A narrow sheet tower houses the needle lift of a milk sampler. It is 62 mm wide and 91 mm deep, too deep a channel for the press brake. The rear and left walls come as one piece; this is the right wall.

Y runs back from the wall's front edge, Z up from the base's floor.

- The rear wall's outer face is at Y 91, and its end butts against this wall's inner face.
- The lift's yoke, with its screw heads, runs 1.7 mm from the inner face.
- A cap closes the tower at Z 240.
- Outside, a rib stands 19 mm from the outer face, near the floor.
- The base's floor can be drilled, and is reached only from below once the tower stands.
- Load: if the rising arm jams, half of the motor's 245 N presses down 31 mm ahead of the front edge.
- 100 a year.

- *Form:* a flat wall, 91 mm deep, with its foot folded from the same 1.5 mm steel. It is laser-cut and bent, welded to the rear wall along their corner, and then powder coated with it.
- *Foot:* it turns outward. That sets the screws 9 mm outside the wall, a wider stand than the tower itself, and leaves the yoke's side smooth. It reaches 17.5 mm out, 1.5 mm short of the rib.
- *Fixing:* two M4 nuts are pressed into the foot at Y 19 and 73, so screws come from below without a second hand inside.
- *Load:* 123 N at 31 mm ahead tips the wall about the foot's front end at Y 9. The rear screw pulls 123 x 40/64 = 77 N, little for an M4.
- *Height:* 238.5 mm, which leaves 1.5 mm under the cap.

The model, in FreeCAD:

```python
"""Tower side. The right wall is welded on at the rear corner, as the whole U is too deep for the brake.
The origin lies in the tower's middle plane, 9 mm ahead of the wall's front edge and 22.5 mm below the base's floor."""

import math

import FreeCAD as App
import Part
from FreeCAD import Vector

UP = Vector(0, 0, 1)
SHEET = 1.5
FOLD = 2 * SHEET  # outside radius of a bend
M4_CLINCH = 5.4
PAN_Z = 21
FLOOR_Z = PAN_Z + SHEET
TOWER_W = 62
TOWER_Y = (9, 100)
TOWER_Z = 264
TOWER_WALL_Z = (FLOOR_Z + FOLD + SHEET, TOWER_Z - FOLD)
TOWER_FEET = [(x, y) for x in (-40, 40) for y in (28, 82)]


def slab(xs, ys, zs):
    """A block between two values on each axis."""
    return Part.makeBox(xs[1] - xs[0], ys[1] - ys[0], zs[1] - zs[0], Vector(xs[0], ys[0], zs[0]))


def tower_foot(length=74, height=19):
    """The foot's flange, bent outward from the wall's lower edge, with its clinch holes."""
    x, y, z = TOWER_W / 2 - SHEET, 55 - length / 2, FLOOR_Z
    cx, cz = x + FOLD, z + FOLD  # the bend's axis
    outer = FOLD * math.sqrt(0.5)
    inner = (FOLD - SHEET) * math.sqrt(0.5)

    tip_low = Vector(x + height, y, z)
    bend_low = Vector(cx, y, z)
    bend_out = Vector(x, y, cz)
    wall_out = Vector(x, y, TOWER_WALL_Z[0])
    wall_in = Vector(x + SHEET, y, TOWER_WALL_Z[0])
    bend_in = Vector(x + SHEET, y, cz)
    bend_high = Vector(cx, y, z + SHEET)
    tip_high = Vector(x + height, y, z + SHEET)

    section = Part.Wire([
        Part.LineSegment(tip_low, bend_low).toShape(),
        Part.Arc(bend_low, Vector(cx - outer, y, cz - outer), bend_out).toShape(),
        Part.LineSegment(bend_out, wall_out).toShape(),
        Part.LineSegment(wall_out, wall_in).toShape(),
        Part.LineSegment(wall_in, bend_in).toShape(),
        Part.Arc(bend_in, Vector(cx - inner, y, cz - inner), bend_high).toShape(),
        Part.LineSegment(bend_high, tip_high).toShape(),
        Part.LineSegment(tip_high, tip_low).toShape(),
    ])
    foot = Part.Face(section).extrude(Vector(0, length, 0))
    for px, py in TOWER_FEET:
        if px > 0:
            foot = foot.cut(Part.makeCylinder(M4_CLINCH / 2, SHEET, Vector(px, py, FLOOR_Z), UP))
    return foot


side = slab((TOWER_W / 2 - SHEET, TOWER_W / 2), TOWER_Y, TOWER_WALL_Z)
side = side.fuse(tower_foot()).removeSplitter()

result = side
Part.show(result)
```
